- Joins a satellite's solar-wing boom to the drive that turns it.
- Datum: the drive's output face. It has a 20 mm spigot, 3 mm high, and four M4 threads on a 44 mm circle, at 20 degrees either side of one diameter.
- Round the output runs an open gap, 55 mm in diameter, which should be covered. The fixed housing lies 3.5 mm behind the datum.
- A 12 mm cable connector in the shaft's middle stands up to 9 mm from the datum.
- The boom's first hinge has a 24.7 mm spigot, 20 mm long, with a 3 mm cross hole halfway, which must lie parallel to the diameter from which the drive's threads are set out. Its shoulder must sit 31.5 mm from the datum.
- The hub enters through an opening 84 mm wide and 72 mm high.
- Loads: 20 Nm of twist; at launch 200 N sideways, 55 mm from the datum.
- Sunlight and vacuum, five years without service. 600 a year.

Drive and boom must run true to each other, so both bores are turned in one chucking, from 7075-T6 bar.

The first bore, 20 mm, centres on the drive and leaves room round the connector. At 10.5 mm it opens to 25 mm for the hinge's spigot, which ends 2.5 mm clear of the connector. The 0.15 mm gap round the spigot is filled with adhesive. Twenty newton metres shear that bond by only 1 MPa. A 3 mm cross hole takes two pins, which clock the hinge and carry the twist alone if the bond cracks: 800 N each, or 113 MPa.

The neck is 32 mm outside, a 3.5 mm wall. The launch load bends it with about 5 MPa. The neck also leaves 2.5 mm beside the M4 heads.

The flange is 7 mm thick and 66 mm wide, so it overlaps the drive's gap by 5.5 mm all round and still passes the opening. The outside is painted.

The model, in build123d:

```python
"""Root hub."""

from dataclasses import dataclass
from math import cos, radians, sin
from build123d import *

BOOM_BORE = 25
ROOT_Y = 302
MOUNT_Y = 237
HUB_D = 66
HUB_T = 7
HUB_NECK = 32
PEG_D = 3
HINGE_L = 24
SPIGOT_L = 20


@dataclass(frozen=True)
class Drive:
    """A hollow stepper drive with a 100:1 strain-wave gear. Its output face is z = 0."""
    name: str
    body_d: float
    hub_d: float
    pilot_d: float
    spigot_d: float
    bearing: str
    rotor_bearing: str
    gear_d: float
    cup_d: float
    tie_pcd: float
    tie: int
    flex_pcd: float
    out_pcd: float
    out: int
    out_angles: tuple
    tube_d: float
    stator_d: float
    rotor_d: float
    longer: float
    sensor_d: float
    mount_pcd: float
    pilot_z: float
    flex_pilot: float
    flange_d: float = 0


WING_DRIVE = Drive("Wing drive", 78, 54, 70, 20, "71807", "6803", 70, 51, 62, 4, 26, 44, 4, (-20, 20, 160, 200), 12, 54, 32, 9, 38, 100, -3.5, 16, 114)
Z_FACE = -9.5
CLEAR = {3: 3.4, 4: 4.5, 5: 5.5, 8: 9}
DOWN = (Align.CENTER, Align.CENTER, Align.MAX)
HUB_L = ROOT_Y - HINGE_L - MOUNT_Y + Z_FACE


def polar(r, angle):
    return r * cos(radians(angle)), r * sin(radians(angle))


def ring(pcd, angles=(45, 135, 225, 315)):
    return [polar(pcd / 2, angle) for angle in angles]


def chamfered(points):
    """A closed outline; a third number at a corner is its chamfer."""
    out = []
    for k, corner in enumerate(points):
        here = Vector(*corner[:2])
        if len(corner) == 2:
            out.append(tuple(corner))
            continue
        for other in (points[k - 1], points[(k + 1) % len(points)]):
            end = here + (Vector(*other[:2]) - here).normalized() * corner[2]
            out.append((end.X, end.Y))
    return out


def section(points, plane=Plane.XZ):
    """A sketch of straight lines, on the plane of a lathe's profile unless another is named."""
    with BuildSketch(plane) as sketch:
        with BuildLine():
            Polyline(*chamfered(points), close=True)
        make_face()
    return sketch.sketch


def drilled(d, depth):
    Cylinder(d / 2, depth, align=DOWN, mode=Mode.SUBTRACT)


def over(z=0.0):
    return lambda spots: [Location((x, y, z)) for x, y in spots]


ROOT_HUB = [(WING_DRIVE.spigot_d / 2, 0, 0.5), (HUB_D / 2, 0, 0.5), (HUB_D / 2, HUB_T, 0.5), (HUB_NECK / 2, HUB_T), (HUB_NECK / 2, HUB_L, 1), (BOOM_BORE / 2, HUB_L, 0.5), (BOOM_BORE / 2, HUB_L - SPIGOT_L - 1), (WING_DRIVE.spigot_d / 2, HUB_L - SPIGOT_L - 1)]


def peg_hole(centre, d=PEG_D):
    """Two pins in it clock a joint of the boom, and carry its load if the bond cracks."""
    with Locations(centre):
        Cylinder(d / 2, HUB_D, rotation=(0, 90, 0), mode=Mode.SUBTRACT)


with BuildPart() as part:
    revolve(section(ROOT_HUB), Axis.Z)
    with Locations(*over(HUB_T)(ring(WING_DRIVE.out_pcd, WING_DRIVE.out_angles))):
        drilled(CLEAR[4], HUB_T)
    peg_hole((0, 0, HUB_L - SPIGOT_L / 2))

result = part.part
```
